- Closes the grease room of a robot's shoulder reducer and carries its motor.
- Datum: the outer face of the reducer's flange, 325 across, in a recess of 329. Sixteen M12 screws on a 304 circle pass through this part and that flange into the turret. Their clamping must carry 9.5 kN m by friction under the flange.
- From the datum the reducer's spigot, 284 across, stands 12 high with an O-ring round it. Its output part, 245 across, turns and stands 15 high.
- The motor's face must lie 48 out, because the gear on its shaft has a set length. Motor: 114.3 pilot, 176 square flange, four M12 on a 200 circle, 32 kg.
- Grease must go in and old grease come out with the motor fitted.
- 2,000 a year; spatter and dust.

The screws decide the material. Friction needs 9,540 / (16 × 0.1 × 0.152) = 39 kN each, which is 390 MPa under the heads. Cast iron bears that; cast aluminium would yield. As a sand casting it needs machining only at the joints, the bores, the motor's seat, the screws and the ports.

A recess 284 across and 13 deep takes the spigot and seals on its O-ring. Behind it a 250 bore leaves at least 2 mm round and over the turning part. The rim is 20 thick under spot-faced screw heads, and a boss 268 across rises to the motor's face at 48.

The floor behind that face is 30 thick. The motor's threads are 18 deep and their drill holes stop about 7 short of the grease. Two M6 ports go through it on opposite sides, 104 from the centre. The motor's flange reaches only 88 there, so both stay open to a grease gun.

The part in FreeCAD (millimetres):

```python
"""Motor plate. z runs outward along the reducer's axis: the datum, the flange's outer face, is z = 206, and the motor's face z = 254."""

import math
import FreeCAD as App
import Part
from FreeCAD import Vector

STOCK = 4
LEAD = 0.8
PORT_THREAD = 10  # of a grease nipple's or plug's M6 hole
PITCH = {3: 0.5, 4: 0.7, 5: 0.8, 6: 1, 8: 1.25, 10: 1.5, 12: 1.75, 16: 2, 20: 2.5}
CLEAR = {3: 3.4, 4: 4.5, 5: 5.5, 6: 6.6, 8: 9, 10: 11, 12: 14, 16: 17.5, 20: 22}
RV_CASE, RV_FLANGE, RV_CARRIER = (284, 136, 218), (325, 176, 206), (245, 84, 221)
RV_RING = (152, 16)
PLATE_IN = 224
PLATE_RIM = 226
PLATE_BOSS = 268
MOTOR_Y = 254
PLATE_PORTS = (104, (90, 270))
MAIN_MOTOR = dict(pilot=114.3, circle=200)
Z_AXIS = Vector(0, 0, 1)
FLIP = App.Placement(Vector(), App.Rotation(Vector(1, 0, 0), 180))


def ring(radius, count, z=0, start=0):
    """Places round a circle: evenly spaced, or at the listed angles."""
    angles = count if isinstance(count, tuple) else [start + 360 * k / count for k in range(count)]
    return [App.Placement(Vector(), App.Rotation(Z_AXIS, a)) * App.Placement(Vector(radius, 0, z), App.Rotation())
            for a in angles]


def outline(points):
    """A face in the XZ plane through corners (x, z, radius)."""
    spots, arcs = [Vector(p[0], 0, p[1]) for p in points], []
    for k, p in enumerate(points):
        at = spots[k]
        if len(p) < 3:
            arcs.append((at, at, at))
            continue
        u, v = (at - spots[k - 1]).normalize(), (spots[(k + 1) % len(spots)] - at).normalize()
        turn, r = u.getAngle(v), p[2]
        back = r * math.tan(turn / 2)
        middle = at + (v - u).normalize() * (r * (1 / math.cos(turn / 2) - 1))
        arcs.append((at - u * back, middle, at + v * back))
    edges = []
    for before, arc in zip(arcs[-1:] + arcs, arcs):
        if (arc[0] - before[2]).Length > 1e-5:
            edges.append(Part.LineSegment(before[2], arc[0]).toShape())
        if (arc[2] - arc[0]).Length > 1e-5:
            edges.append(Part.Arc(*arc).toShape())
    return Part.Face(Part.Wire(edges))


def turned(*points):
    """A solid of revolution about z from the corners (x, z) of its half section."""
    corners = [Vector(x, 0, z) for x, z in points]
    return Part.Face(Part.makePolygon(corners + corners[:1])).revolve(Vector(), Z_AXIS, 360)


def bore(d, z0, z1):
    return Part.makeCylinder(d / 2, z1 - z0, Vector(0, 0, z0))


def seat(d, z0, z1):
    """A bore with a lead-in at its mouth, z1."""
    return turned((0, z0), (d / 2, z0), (d / 2, z1 - LEAD), (d / 2 + LEAD, z1), (0, z1))


def tapped(d, depth):
    """A blind thread with its tap drill three pitches deeper."""
    r, core, end = d / 2, (d - PITCH[d]) / 2, -depth - 3 * PITCH[d]
    return turned((0, end), (core, end), (core, -depth), (r, -depth), (r, 0), (0, 0))


def sunk(d, grip, above):
    """A clearance hole under a cap screw's seat, and the head's counterbore over it."""
    r, head = CLEAR[d] / 2, 0.75 * d + 1
    return turned((0, -grip), (r, -grip), (r, 0), (head, 0), (head, above), (0, above))


def grease_port(wall):
    r, core = 6 / 2, (6 - PITCH[6]) / 2
    return turned((0, -wall - 1), (core, -wall - 1), (core, -PORT_THREAD), (r, -PORT_THREAD), (r, 0), (0, 0))


def placed(shape, places):
    return [shape.transformed(place.toMatrix()) for place in places]


def motor_plate_casting():
    r, back = RV_FLANGE[0] / 2, RV_FLANGE[2] - STOCK
    profile = outline([(0, PLATE_IN), (118, PLATE_IN, 6), (121, back), (r, back), (r - 1, PLATE_RIM + 2, 2),
                       (PLATE_BOSS / 2 + 1, PLATE_RIM + 2, 4), (PLATE_BOSS / 2, MOTOR_Y + STOCK), (0, MOTOR_Y + STOCK)])
    return profile.revolve(Vector(), Z_AXIS, 360)


def motor_screws(motor, z=0):
    return ring(motor["circle"] / 2, 4, z, 45)


plate = motor_plate_casting().common(bore(RV_FLANGE[0] + 10, RV_FLANGE[2], MOTOR_Y))

cuts = placed(seat(RV_CASE[0], -RV_CASE[2] - 1, -RV_FLANGE[2]), [FLIP])
cuts.append(bore(RV_CARRIER[0] + 5, RV_CASE[2], PLATE_IN - 1))
cuts.append(seat(MAIN_MOTOR["pilot"], PLATE_IN, MOTOR_Y))
cuts += placed(sunk(12, PLATE_RIM - RV_FLANGE[2], STOCK), ring(*RV_RING, PLATE_RIM))
cuts += placed(tapped(12, 18), motor_screws(MAIN_MOTOR, MOTOR_Y))
cuts += placed(grease_port(MOTOR_Y - PLATE_IN), ring(*PLATE_PORTS, MOTOR_Y))
for tool in cuts:
    plate = plate.cut(tool)

result = plate.removeSplitter()
Part.show(result)
```
